Forty sealed cabinets a year need a carrier for their power switchgear, 2.3 kg in all. No air passes through the cabinet, so the gear's heat must leave through its steel back, on which your part lies.

Datum: the middle of the back. The part goes in through a front opening of 206 x 346. Four M6 fixings wait at x ±85, y -10 and 50. A cable entry with a flange of 138 x 66 stands at (0, 20) and must stay free.

The gear has ears 2.5 thick and comes with M4 x 8 screws, which must not touch the back:
- two controllers: x ±50, y 63.5 and 160.5
- isolator: x 71, y -56.5 and -133.5
- contactor: x 13, same heights
- fuse block: x -58, y -33.5 and -156.5

Heat has to spread from the controllers over the whole back, so the carrier is a flat aluminium plate in full contact with it. 6061-T6 also holds threads, which saves nuts behind the plate.

The screws set the thickness. An M4 x 8 goes 5.5 mm past a 2.5 mm ear, so 6 mm of plate takes all of it and keeps 0.5 mm from the back.

The outline is 200 x 338 mm, which passes the front opening with 3 mm a side and 4 mm at top and bottom. A window of 140 x 68 mm leaves 1 mm round the cable entry's flange. The controllers' lower screws stay 9.5 mm from its edge.

Outline, window and the four 6.6 mm holes are laser-cut. The ten M4 holes are drilled and tapped afterwards. The plate stays bare.

The part in CadQuery (millimetres):

```python
"""Power plate."""

import cadquery as cq

CLEAR = {3: 3.4, 4: 4.5, 5: 5.5, 6: 6.6, 8: 9, 10: 11, 12: 13.5}  # ISO 273 clearance holes
CABINET_SCREWS = [(x, y) for x in (-85, 85) for y in (-10, 50)]
ENTRY_H = 58
HAT_Y = 20
ENTRY_W, ENTRY_AT = {"control": 95, "power": 130}, {"control": (-15, -127), "power": (0, HAT_Y)}
GEAR_PLATE_W, GEAR_PLATE_H, GEAR_PLATE_T = 200, 338, 6
CONTROLLER, CONTROLLERS_AT = (92, 86, 45), [(-50, 112), (50, 112)]
ISOLATOR, ISOLATOR_AT = (54, 66, 62), (71, -95)
CONTACTOR, CONTACTOR_AT = (54, 66, 62), (13, -95)
FUSE, FUSE_AT = (80, 112, 36), (-58, -95)
EAR = 11


def ears(size, middle=(0, 0)):
    """Where the two screws of a piece of switchgear stand."""
    return [(middle[0], middle[1] + side * (size[1] / 2 + EAR / 2)) for side in (-1, 1)]


POWER_SCREWS = [p for at in CONTROLLERS_AT for p in ears(CONTROLLER, at)] + ears(ISOLATOR, ISOLATOR_AT) + ears(CONTACTOR, CONTACTOR_AT) + ears(FUSE, FUSE_AT)
cabinet = "power"
threads = {4: POWER_SCREWS}

entry = (
    cq.Workplane("XY")
    .center(*ENTRY_AT[cabinet])
    .rect(ENTRY_W[cabinet] + 10, ENTRY_H + 10)
    .extrude(GEAR_PLATE_T)
    .edges("|Z")
    .fillet(6)
)

plate = (
    cq.Workplane("XY")
    .rect(GEAR_PLATE_W, GEAR_PLATE_H)
    .extrude(GEAR_PLATE_T)
    .edges("|Z")
    .fillet(6)
    .cut(entry)
    .faces(">Z")
    .workplane(origin=(0, 0, 0))
    .pushPoints(CABINET_SCREWS)
    .hole(CLEAR[6])
)
for size, points in threads.items():
    plate = plate.faces(">Z").workplane(origin=(0, 0, 0)).pushPoints(points).hole(size)

result = plate
```
